Between the fixed cap of a wet spindle and the chuck spinning above it at up to 5,000 rpm, a stationary collar must keep splashed developer (2.38% TMAH) and water away from the shaft, and carry a spray shield; 30 are needed a year. From the spin axis and the cap's top face, the cap is 90 mm across with a recess of 45 mm diameter and 8 mm depth, and has four M4 threads evenly spaced on a 76 mm circle; the shield's underside must lie 16 mm up, its bore is 46 mm, and its screws reach through to the cap. The chuck has a hub of 30 mm diameter, a skirt of 52 mm inside diameter that ends 24 mm up, and a disc whose underside is 34 mm up, while a slinger 34 mm across turns inside the recess, and nothing may touch the moving parts.

This collar stands still and carries only a light shield, so strength does not decide the material. I turn it from PP rod, which developer does not attack and which needs no coating.

A spigot of 44.8 mm, 6 mm long, centres it in the cap's recess and stays 2 mm off the bottom. The body is 90 mm across like the cap and 16 mm high, which sets the shield's height. Four 4.5 mm holes let the shield's screws pass, so the same screws clamp shield and collar.

Above the shield a neck of 45.5 mm centres its bore and rises to 30 mm. It reaches 6 mm up inside the chuck's skirt, with 3.25 mm of space round it and 4 mm under the disc. Water on the shield would have to climb the neck and turn over its top to reach the shaft.

The 38 mm bore leaves 4 mm round the hub and 2 mm round the slinger.

The model, in CadQuery:

```python
"""Shaft guard. Sits in the cap at z = 0, carries the air ring and reaches up inside the chuck's skirt. The ring's screws pass through it."""

import cadquery as cq

CLEAR = {3: 3.4, 4: 4.5, 5: 5.5, 6: 6.6}  # clearance holes
AIR_RING_Z = 885
AIR_RING_BORE = 46
AIR_RING_SCREWS = 76
HOUSING_TOP = 851
CAP_D = 90
CAP_H = 18
CAP_BORE = 45
GUARD_BORE, GUARD_PILOT, GUARD_TOP = 38, 6, 899


def turned(*profile):
    """Revolves (diameter, z) about z."""
    points = [(d / 2, z) for d, z in profile]
    return cq.Workplane("XZ").polyline(points).close().revolve(360, (0, 0), (0, 1))


base, pilot = HOUSING_TOP + CAP_H, CAP_BORE - 0.2
shoulder, top, neck = AIR_RING_Z - base, GUARD_TOP - base, AIR_RING_BORE - 0.5

guard = turned(
    (GUARD_BORE, -GUARD_PILOT), (pilot - 2, -GUARD_PILOT), (pilot, 1 - GUARD_PILOT), (pilot, 0),
    (CAP_D - 1, 0), (CAP_D, 0.5), (CAP_D, shoulder - 0.5), (CAP_D - 1, shoulder),
    (neck, shoulder), (neck, top - 1), (neck - 2, top), (GUARD_BORE, top),
)
screw_holes = (
    cq.Workplane("XY")
    .polarArray(AIR_RING_SCREWS / 2, 0, 360, 4)
    .circle(CLEAR[4] / 2)
    .extrude(shoulder)
)

result = guard.cut(screw_holes)
```
